This piece carries everything that turns on the right side of a pool cleaner. Datum: the large wheel's axis at the track's inner edge; x forward, y up, z outward, in mm.

- Hull wall behind it: z -9.9 at y 0, leaning 3° outward as it rises. The hull also offers a seat ahead at (34, 26) and more around the small wheel. Its wall has two 6.1 mm holes for pegs, at (-220.6, -16.4) and (-70.6, 26.6), and eight of 3.9 mm for 3.5 mm screws from inside, at (-270.6, -39.4), (-270.6, 6.6), (-120.6, -39.4), (-120.6, 31.6), (-12.6, 42.6), (-12.6, 23.6), (-29.6, -7.4) and (-37.6, -27.4).
- Small wheel's axis: (-367.2, -26.1).
- Both wheels run on sleeves that end at z 40, bored 18.25 there and widening inward by 0.65° a side. Two notches in each sleeve's inner end, 3.1 wide and 0.9 deep, keep it from turning.
- A disc with two keys, held by a 4.2 mm screw at z 40, keeps the large wheel on.
- Bushes pressed in: 24 diameter at (-38.1, 17.8) for the drive, 10 diameter at (19.1, -30.5) for a brush.
- A cover's two loops catch at z 40. They lie 90 behind the datum along the line of the wheels, 39.3 to either side. The cover also has a spigot on that line, 84 behind the datum and 9.7 in diameter at its tip, and takes a 3.5 mm screw from behind at the small wheel's axis.

The large wheel's load reaches 200 N, 20 out, mostly rearward. Pool water and sun. 20,000 a year.

One ASA moulding does the whole job: it stands sun, and wheel stubs moulded on need no separate axles.

Each stub is 18 mm at its tip and hollow, so its wall stays near 2.5 mm. At the root, 18.9 mm bored to 13.9 mm, 200 N x 20 mm gives 8.5 MPa. Seven ribs carry that moment from the large stub to the rim, and an eighth runs rearward and ends on the floor, 110 mm out. At the small stub six ribs reach the rim, one of them through a cross rib.

The back is cut to the hull's 3° lean and lies flat on it. Two pegs locate it, and eight bosses take screws from inside the hull. All eight lie behind the large axis, while a rearward pull on the stub lifts the frame's nose. So a ninth screw goes into the seat ahead, and three more hold the tail.

The bush bores are 0.08 mm under size over a 7 mm land, for a press fit. Two sprung hooks for the cover are moulded on; openings through the back let the mould form their barbs.

The model, in CadQuery:

```python
"""Right frame."""

import cadquery as cq
from math import asin, atan2, cos, degrees, hypot, pi, radians, sin, tan

LENGTH = 488
WALL = 3  # tub, shell and frames
SKIN = 2.5  # the frame's rim
LEFT, RIGHT = 1, -1
SIDES = (LEFT, RIGHT)
PILOT = {2.9: 2.3, 3.5: 2.8, 4.2: 3.4}
CLEAR = {2.9: 3.2, 3: 3.2, 3.5: 3.9, 4.2: 4.6}
BOSS = {2.9: 6.2, 3.5: 7.4, 4.2: 8.6}
TRACK_Y = 153
CLEATS, CLEAT_PITCH, CLEAT_H, BELT = 66, 16.4, 4, 3  # the pitch is that of the fitted track, and twice that of the wheels' ribs
TOOTH_PITCH = CLEAT_PITCH / 2
BIG_RIBS = 52
SMALL_RIBS = 32
BIG_R, SMALL_R = (ribs * TOOTH_PITCH / (2 * pi) for ribs in (BIG_RIBS, SMALL_RIBS))
BIG_Z, SMALL_Z = (r + BELT / 2 + CLEAT_H for r in (BIG_R, SMALL_R))
HALF_RUNS = (CLEATS * CLEAT_PITCH - pi * (BIG_R + SMALL_R)) / 2
WHEELBASE = HALF_RUNS - (BIG_R - SMALL_R) ** 2 / HALF_RUNS
CENTRES = hypot(WHEELBASE, BIG_Z - SMALL_Z)
WEDGE = degrees(atan2(BIG_Z - SMALL_Z, WHEELBASE))
BIG_X = LENGTH / 2 - BIG_Z
SMALL_X = BIG_X - WHEELBASE
MODULE = 2
RING_TEETH, PINION_TEETH, ROLLER_TEETH = 54, 12, 18
PINION_ANGLE, ROLLER_ANGLE = 155, -58
PINION_AT, ROLLER_AT = ((MODULE * (RING_TEETH - n) / 2 * cos(radians(a)), MODULE * (RING_TEETH - n) / 2 * sin(radians(a)))
                        for n, a in ((PINION_TEETH, PINION_ANGLE), (ROLLER_TEETH, ROLLER_ANGLE)))
STUB_D = 18
STUB_Z0 = -0.7
STUB_Z1 = 40
KEY_H = 0.8
SLEEVE_D = 24
PINION_SEAT = -0.8
BUSH_GRIP = 0.08
COVER_Z = 51.5
COVER_T = 2.5
HOOK_X, HOOK_Y, HOOK_Z, PEG_X = -90, 39.3, 40, -84  # clips and peg of the side cover
FLOOR_Z, TUB_HALF, TUB_DRAFT = 14, 140, 3
TAIL_SCREWS = ((SMALL_X, 25.5), (SMALL_X, 72), (-158, 62))  # x from the robot's middle, and height over the pool's floor
NOSE_SCREW = (205, 99)  # likewise; it ties a side frame to the tub ahead of the large wheel's stub, against the track's pull
FRAME_SCREWS = ((-100, 34), (-100, 80), (50, 34), (50, 105), (158, 116), (158, 97), (141, 66), (133, 46))  # likewise, and so are the pegs
FRAME_PEGS, FRAME_DEEP = ((-50, 57), (100, 100)), -16
FRAME_R = [r - BELT / 2 - 0.4 for r in (BIG_R, SMALL_R)]
SHAFT_D = 8
BEARING_Y0 = 141.2
BEARING_L = 10
ROLLER_SEAT = BEARING_Y0 + BEARING_L - 1 - TRACK_Y


def group(*shapes):
    """Several features on one workplane, to be joined or cut together."""
    return cq.Workplane("XY").newObject(shapes)


def block(x0, x1, y0, y1, z0, z1, draft):
    """A rib or pad with these sizes at z1, which draft makes larger toward z0."""
    g = (z1 - z0) * tan(radians(draft))
    return (
        cq.Workplane("XY", origin=((x0 + x1) / 2, (y0 + y1) / 2, z0))
        .rect(x1 - x0 + 2 * g, y1 - y0 + 2 * g)
        .workplane(offset=z1 - z0)
        .rect(x1 - x0, y1 - y0)
        .loft(ruled=True)
        .val()
    )


def post(x, y, z0, z1, d, draft=0.7):
    """A boss or core pin of diameter d at z1, which draft makes larger toward z0; with a negative draft, d holds at z0."""
    root, way = cq.Vector(x, y, z0), cq.Vector(0, 0, 1 if z1 > z0 else -1)
    h = abs(z1 - z0)
    taper = h * tan(radians(draft))
    if not draft:
        return cq.Solid.makeCylinder(d / 2, h, root, way)
    return cq.Solid.makeCone(d / 2 + max(taper, 0), d / 2 + min(taper, 0), h, root, way)


def hole(x, y, z0, z1, d):
    return post(x, y, z0, z1, d, 0)


def pilot(x, y, mouth, floor, size):
    """The cored hole for a thread-forming screw, with its lead-in."""
    way = 1 if floor > mouth else -1
    return post(x, y, mouth, floor, PILOT[size], -0.6).fuse(post(x, y, mouth - way, mouth + way * 0.5, PILOT[size] - 0.1, 35))


def lengthwise(points, x0, x1):
    """A cross profile of (y, z) points, drawn from x0 to x1."""
    return cq.Workplane("YZ", origin=(x0, 0, 0)).polyline(points).close().extrude(x1 - x0).val()


def about_z(shape, angle):
    return shape.rotate(cq.Vector(0, 0, 0), cq.Vector(0, 0, 1), angle)


def turned(shape, count):
    """Copies of a feature, evenly round the z axis."""
    return [about_z(shape, 360 * k / count) for k in range(count)]


def polar(r, angle, x=0.0):
    return x + r * cos(radians(angle)), r * sin(radians(angle))


def seat_bore(x, y, mouth, floor, d, land=7):
    """A bore that grips over a land behind its lead-in."""
    way = 1 if floor > mouth else -1
    end = mouth + way * (land + 0.6)
    return post(x, y, mouth - way, mouth + way * 0.6, d, 30).fuse(hole(x, y, mouth, end, d), post(x, y, floor, end, d + 0.4, 1.5))


def wedge(big, small, z):
    """The outline round both wheels of a side, with the large one at the origin and the small one on -x."""
    lean = degrees(asin((big - small) / CENTRES))
    return (
        cq.Workplane("XY", origin=(0, 0, z))
        .moveTo(*polar(big, -90 - lean))
        .threePointArc(polar(big, 0), polar(big, 90 + lean))
        .lineTo(*polar(small, 90 + lean, -CENTRES))
        .threePointArc(polar(small, 180, -CENTRES), polar(small, 270 - lean, -CENTRES))
        .close()
        .val()
    )


def tub_half(z):
    return TUB_HALF + (z - FLOOR_Z) * tan(radians(TUB_DRAFT))


def frame_back(y):
    """The z of a side frame's back, which lies on the tub's leaning wall, at y above the large wheel's axis."""
    return tub_half(BIG_Z + y) - TRACK_Y


def tail_seat(z):
    return frame_back(z - BIG_Z) + WALL + 0.5


FRAME_BACK = cq.Plane(origin=(0, 0, frame_back(0)), xDir=(1, 0, 0), normal=(0, -sin(radians(TUB_DRAFT)), cos(radians(TUB_DRAFT))))


def hook_window(s):
    """The room under a hook's barb, which opens through the frame's back.."""
    profile = [(s * (HOOK_Y + y), z) for y, z in ((-0.6, FRAME_DEEP), (-0.1, HOOK_Z), (4.5, HOOK_Z), (7.5, FRAME_DEEP))]
    return about_z(lengthwise(profile, HOOK_X - 6.5, HOOK_X + 6.5), WEDGE)


def make_side_frame_right():
    """The large wheel's axis is the origin; x and y are the robot's x and height."""
    def at(x, z):
        return x - BIG_X, z - BIG_Z

    def ahead_of_back(offset=0.0):
        return cq.Workplane(FRAME_BACK).workplane(offset=offset).center(-100, 0).box(1000, 400, 100, centered=(True, True, False))

    deep, (big, small) = FRAME_DEEP, FRAME_R
    rim = about_z(cq.Solid.makeLoft([wedge(big + 0.3, small + 0.3, deep), wedge(big, small, STUB_Z0)], True), WEDGE)
    pan = about_z(cq.Solid.makeLoft([wedge(big - SKIN - 0.3, small - SKIN - 0.3, deep), wedge(big - SKIN, small - SKIN, 0)], True), WEDGE)
    stubs = ((0, 0), at(SMALL_X, SMALL_Z))

    frame = cq.Workplane(obj=rim).cut(group(pan).intersect(ahead_of_back(WALL)))
    for (x, y), count, half in zip(stubs, (8, 6), (1.8, 1.5)):  # ribs carry each stub's moment to the rim, and lugs key its bush
        ribs = turned(block(5, 110, -half, half, deep, STUB_Z0, 1), count)
        frame = frame.union(group(*[rib.translate(cq.Vector(x, y, 0)).intersect(rim) for rib in ribs]))
        lugs = turned(block(5, 13.5, -1.4, 1.4, STUB_Z0 - 1, STUB_Z0 + KEY_H, 1), 2)
        frame = frame.union(group(post(0, 0, deep, STUB_Z1, STUB_D, 0.65), *lugs).translate((x, y, 0)))
    frame = frame.union(group(post(0, 0, deep, STUB_Z0, 49, 1).cut(post(0, 0, 0, deep, 42.6, 1))))
    frame = frame.union(group(*[post(*at(x, z), deep, tail_seat(z), BOSS[3.5] + 1) for x, z in (*TAIL_SCREWS, NOSE_SCREW)]))
    frame = frame.union(group(*[post(*at(x, z), deep, frame_back(z - BIG_Z) + 13, BOSS[3.5]) for x, z in FRAME_SCREWS]))
    frame = frame.union(group(post(*PINION_AT, deep, PINION_SEAT, SLEEVE_D + 6, 1), post(*ROLLER_AT, deep, ROLLER_SEAT, 16, 1)))
    frame = frame.union(group(about_z(post(PEG_X, 0, deep, COVER_Z - COVER_T, 14), WEDGE)))

    for s in SIDES:  # sprung hooks for the side cover
        hook = [(HOOK_Y - 3.9, deep), (HOOK_Y - 0.6, deep), (HOOK_Y - 0.1, HOOK_Z), (HOOK_Y + 0.9, HOOK_Z), (HOOK_Y + 0.9, HOOK_Z + 1), (HOOK_Y - 1.2, HOOK_Z + 5), (HOOK_Y - 2.2, HOOK_Z + 5)]
        wide = (
            cq.Workplane("XY", origin=(HOOK_X, s * 35, deep))
            .rect(2 * 5.6, 30)
            .workplane(offset=HOOK_Z + 6 - deep)
            .rect(2 * 5, 30)
            .loft(ruled=True)
            .val()
        )
        clip = lengthwise([(s * y, z) for y, z in hook], HOOK_X - 7, HOOK_X + 7).intersect(wide)
        frame = frame.union(group(about_z(clip, WEDGE))).cut(group(hook_window(s)))

    for x in (-300, -235, -150):
        reach = small - SKIN + 0.5 + (big - small) * (1 + x / CENTRES)
        frame = frame.union(group(about_z(block(x - 0.9, x + 0.9, -reach, reach, deep, STUB_Z0 - 0.8, 1), WEDGE)))
    frame = frame.intersect(ahead_of_back())
    frame = frame.union(group(*[post(*at(x, z), frame_back(z - BIG_Z) + 1, frame_back(z - BIG_Z) - 1.9, 5.8, 1) for x, z in FRAME_PEGS]))

    frame = frame.cut(group(*[post(x, y, deep, STUB_Z1 - WALL, STUB_D - 5, 0.65) for x, y in stubs]))
    frame = frame.union(group(post(0, 0, STUB_Z1 - 1, STUB_Z1 - 14, BOSS[4.2] - 0.6)))
    frame = frame.cut(group(pilot(0, 0, STUB_Z1, STUB_Z1 - 14, 4.2), hole(*stubs[1], STUB_Z1 - WALL, STUB_Z1, CLEAR[3.5])))
    key = cq.Workplane("XY", origin=(0, 0, STUB_Z1 - 1.5)).pushPoints([(6.2, 0), (-6.2, 0)]).rect(2.4, 3.2).extrude(2.5)
    frame = frame.cut(key)  # key of the retaining disc
    frame = frame.cut(group(*[pilot(*at(x, z), frame_back(z - BIG_Z), frame_back(z - BIG_Z) + 13, 3.5) for x, z in FRAME_SCREWS]))
    frame = frame.cut(group(seat_bore(*PINION_AT, PINION_SEAT, deep, SLEEVE_D - BUSH_GRIP), seat_bore(*ROLLER_AT, ROLLER_SEAT, deep, SHAFT_D + 2 - BUSH_GRIP)))
    frame = frame.cut(group(*[hole(*at(x, z), deep, tail_seat(z), CLEAR[3.5]) for x, z in (*TAIL_SCREWS, NOSE_SCREW)]))
    frame = frame.cut(group(post(*PINION_AT, 0, PINION_SEAT, SLEEVE_D + 4, 5), post(*ROLLER_AT, 0, ROLLER_SEAT, 15.6, 2)))  # room for the bushes' flanges
    return frame.cut(group(about_z(post(PEG_X, 0, COVER_Z, frame_back(0) + WALL, 9, 0.65), WEDGE)))


result = make_side_frame_right()
```
